Each sliding door of a die casting machine hangs from rollers at the top. Something has to keep its foot from swinging. Sizes are from the upright side wall of the base, and from the floor.
- The door ends in a steel skirt, 2 mm thick, which hangs straight down at 221 mm from the wall. Its lower edge is at 405 mm.
- The skirt is 1,164 mm long and travels 1,050 mm along the wall.
- The guide must hold the skirt at both ends of the travel, so it gets one fixed place near the shut door's rear end.
- Load: a push by hand on the door.
- Die spray and chips run down the skirt.
- One guide a side, 120 a year.

Skirt and travel overlap by only 114 mm, so the guide must be short along the door. A plate set on edge is just that. I cut it by laser from 12 mm S235 and weld it to the wall, with no folding or machining.

It is a bracket 235 mm long and 55 mm deep at the wall, tapering to 35 mm at the tip, since a knock from above bends it most at the weld. Near the tip a slot opens upward, 4 mm wide for the 2 mm skirt. That gives 1 mm of play on each side, enough for paint and a slightly bent door.

The slot is 15 mm deep and the skirt dips 12 mm into it. The 3 mm below keep the door's weight on its rollers. The slot is open at both ends, so the moving skirt can push chips out.

The model, in build123d:

```python
"""Door guide. It stands out from the web, y = 0, and holds the door's skirt in its fork."""

from build123d import *

SHEET = 2
BED_HALF = 545
WEB_T = 20
BAND_T = 30
BED_IN = BED_HALF - BAND_T - WEB_T
DOOR_Y = 845
SKIRT, SKIRT_Z = 108, (405, 425)
ADD = Mode.ADD


def across(axis, a, b):
    """The sketch plane of a feature that runs from a to b along an axis. Its u and v are the other two axes, in the order x, y, z."""
    return {"X": Plane.YZ.offset(min(a, b)), "Y": Plane.XZ.offset(-max(a, b)), "Z": Plane.XY.offset(min(a, b))}[axis]


def outline(plane, corners):
    """A sketch of corners (u, v) or (u, v, radius)."""
    with BuildSketch(plane) as section:
        Polygon(*[c[:2] for c in corners], align=None)
        for u, v, r in (c for c in corners if len(c) > 2):
            fillet(section.vertices().sort_by_distance((u, v, 0))[0], r)
    return section.sketch


def prism(axis, corners, a, b, mode=ADD):
    plane = across(axis, a, b)
    extrude(outline(plane, corners), abs(b - a), dir=plane.z_dir, mode=mode)


fork, top = DOOR_Y - SKIRT - SHEET / 2 - BED_IN - WEB_T, SKIRT_Z[0] + 12
with BuildPart() as guide:
    prism("X", [(0, top - 55), (fork + 14, top - 35), (fork + 14, top), (fork + 2, top), (fork + 2, top - 15), (fork - 2, top - 15), (fork - 2, top), (0, top)], -6, 6)

result = guide.part
```
